Users turn this wheel with their fingertips, at up to 40 N mm, to set a pipette's volume. It sits on the plunger's shaft, and heights run from the underside of the shaft's 12.4 mm flange: the flange is 1 mm thick, a hexagon 7 mm across flats follows to 4.2 mm, then a 5.9 mm neck to 5.8 mm and a 6.9 mm head; at full press the flange must land on a 15 mm stop nut before the wheel does, inside a well 20 mm across. A free-turning thumb cap with four barbed tabs snaps into the wheel from above, 16.2 mm across the barbs, whose upper edges lie at 3.05 mm, and its edge hangs at 5.2 mm; 40,000 wheels a year see steam at 121 °C and 70% ethanol.

Turning at 40 N mm takes 40 / 9.5 = 4.2 N at the rim of a 19 mm wheel, which leaves 0.5 mm a side in the well. Twenty flutes give the fingertips a hold.

PP bears steam and ethanol and bends enough for three snap features, so no screw is needed. The hexagonal socket is 6.96 mm across flats, a press of 0.04 mm that takes out play. Two fingers, 2.6 mm wide and free on both sides, rise beside the neck and hook up to 0.37 mm under the shaft's head; ramps spread them as the wheel is pushed on.

Inside the rim, a 15.6 mm lip over a 16.4 mm groove holds the thumb cap's barbs all the way round, so the cap can turn. The lip strips off the mould's core with a stretch of 0.4 / 7.8 = 5%.

A recess below takes the shaft's flange. The wheel's underside stays 0.3 mm above the flange's, so the flange meets the stop first.

The model, in OpenSCAD:

```openscad
// Setting wheel.

$fn = 96;

PLAY = 0.1;
GAP = 0.2;
BUTTON_D = 19;
RIM_H = 5;
FLUTES = 20;
LIP_R = 7.8;
GROOVE_R = 8.2;
DISH_H = 2.1;
FLANGE_D = 12.4;
FLANGE_T = 1;
SOCKET_AF = 6.96;
HUB_H = 4.2;
HOOK_TOP = 5.75;
HUB_FINGER_W = 2.6;

rim = BUTTON_D / 2;
recess = FLANGE_D / 2 + PLAY;
flat = SOCKET_AF / 2;
socket_chamfer = 0.3;
eps = 0.01;

// Arc of radius r that rounds the corner b between a and c, counter-clockwise
function fillet(a, b, c, r, steps = 16) =
    let (
        u = (a - b) / norm(a - b),
        v = (c - b) / norm(c - b),
        centre = b + (u + v) / norm(u + v) * r / sin(acos(u * v) / 2),
        start = atan2(b.y - a.y, b.x - a.x) - 90,
        end = atan2(c.y - b.y, c.x - b.x) - 90
    )
    [for (i = [0:steps])
        let (t = start + (end - start) * i / steps)
        centre + r * [cos(t), sin(t)]];

// A hexagonal prism or frustum, sized by its flats, with a corner on +x
module hexagon(af1, af2, z0, z1) {
    translate([0, 0, z0])
        cylinder(h = z1 - z0, r1 = af1 / 2 / cos(30), r2 = af2 / 2 / cos(30), $fn = 6);
}

module body() {
    rotate_extrude($fn = 180)
        polygon(concat(
            [[0, FLANGE_T], [recess, FLANGE_T], [recess + PLAY, 0.3], [7, 0.3]],
            fillet([7, 0.3], [rim - 0.5, 1.5], [rim, RIM_H], 1.5),
            [[rim, RIM_H], [GROOVE_R, RIM_H], [LIP_R, 3.9], [LIP_R, 3.4], [GROOVE_R, 3.15],
             [GROOVE_R, 2.5], [LIP_R, DISH_H], [5.2, DISH_H], [5.1, HUB_H], [0, HUB_H]]
        ));
}

module finger() {
    rotate([90, 0, 90])
        linear_extrude(HUB_FINGER_W, center = true)
            polygon([
                [flat, DISH_H - eps], [flat + 0.85, DISH_H - eps], [flat + 0.85, DISH_H],
                [flat + 0.7, HOOK_TOP], [flat - 0.4, HOOK_TOP],
                [flat - 0.4, HOOK_TOP - GAP], [flat, HUB_H + GAP]
            ]);
}

module wheel() {
    difference() {
        body();

        // Socket for the shaft
        hexagon(SOCKET_AF, SOCKET_AF, 0, HUB_H + eps);
        hexagon(SOCKET_AF + 2 * (socket_chamfer + eps), SOCKET_AF - 2 * eps,
                FLANGE_T - eps, FLANGE_T + socket_chamfer + eps);

        // Room around the fingers
        translate([-HUB_FINGER_W / 2 - 1, -6, DISH_H])
            cube([HUB_FINGER_W + 2, 12, HUB_H - DISH_H + eps]);

        // Flutes
        for (i = [0:FLUTES - 1])
            rotate([0, 0, (i + 0.5) * 360 / FLUTES])
                translate([rim + 0.25, 0, 0])
                    cylinder(h = RIM_H + eps, r1 = 1, r2 = 0.55);
    }

    // Two free fingers that hook under the spigot's head
    finger();
    mirror([0, 1, 0]) finger();
}

wheel();
```
